Four of these hold a robot's cargo cabinet 69 mm above its base, leaving a slot through which a lidar looks; 400 are needed a year. Below is a 6 mm aluminium deck with a 9 mm hole for an M8 × 20 screw from underneath. Above is a 6 mm cabinet floor with a 12.8 mm hole, closed by a 4 mm thick washer and another M8 × 20 screw. The four stand 310 mm apart across and 135 along. A 40 N push on the robot's head, 985 mm above the deck, adds about 150 N of pull or thrust to each. Two people lower the assembled cabinet onto them.

Lowering a cabinet onto four bare screw holes is awkward, so each riser ends in a 12 mm pilot that finds the floor's 12.8 mm hole. The pilot is 5 mm high in a 6 mm floor; the washer therefore clamps the floor and not the pilot.

The body is 25 mm across and 69 mm between its seats, which sets the slot. Its foot bears on a ring of about 390 mm² round the deck's hole, so 150 N is under 0.4 MPa there.

It is turned from free-cutting steel bar, which threads cleanly, and zinc plated. Both ends are tapped M8, 20 mm deep. The lower screw enters 14 mm and the upper 15 mm, so neither bottoms. The seats' edges are chamfered by 0.5 mm.

CAD program (CadQuery, mm):

```python
"""Riser."""

import cadquery as cq

WALL = 3
BASE_TOP = 218
SILL_Z = 290
DECK_TOP = BASE_TOP - WALL
RISER_D = 25
RISER_PILOT = 12
FLOOR_T = 6
FLOOR_Z = SILL_Z - FLOOR_T


def turned(points):
    """The body of an outline of (diameter, z) points, turned about z."""
    return (
        cq.Workplane("XZ")
        .polyline([(d / 2, z) for d, z in points])
        .close()
        .revolve(360, (0, 0), (0, 1))
    )


TAP_DEEP = 20
RISER_L = FLOOR_Z - DECK_TOP
RISER_OUTLINE = [(RISER_D - 1, 0), (RISER_D, 0.5), (RISER_D, RISER_L - 0.5), (RISER_D - 1, RISER_L), (RISER_PILOT, RISER_L),
                 (RISER_PILOT, RISER_L + 4.5), (RISER_PILOT - 1, RISER_L + 5)]
threads = (8, 8)

low, high = RISER_OUTLINE[0][1], RISER_OUTLINE[-1][1]
result = (
    turned([(0, low), *RISER_OUTLINE, (0, high)])
    .faces("<Z").workplane().hole(threads[0], TAP_DEEP)
    .faces(">Z").workplane().hole(threads[1], TAP_DEEP)
)
```
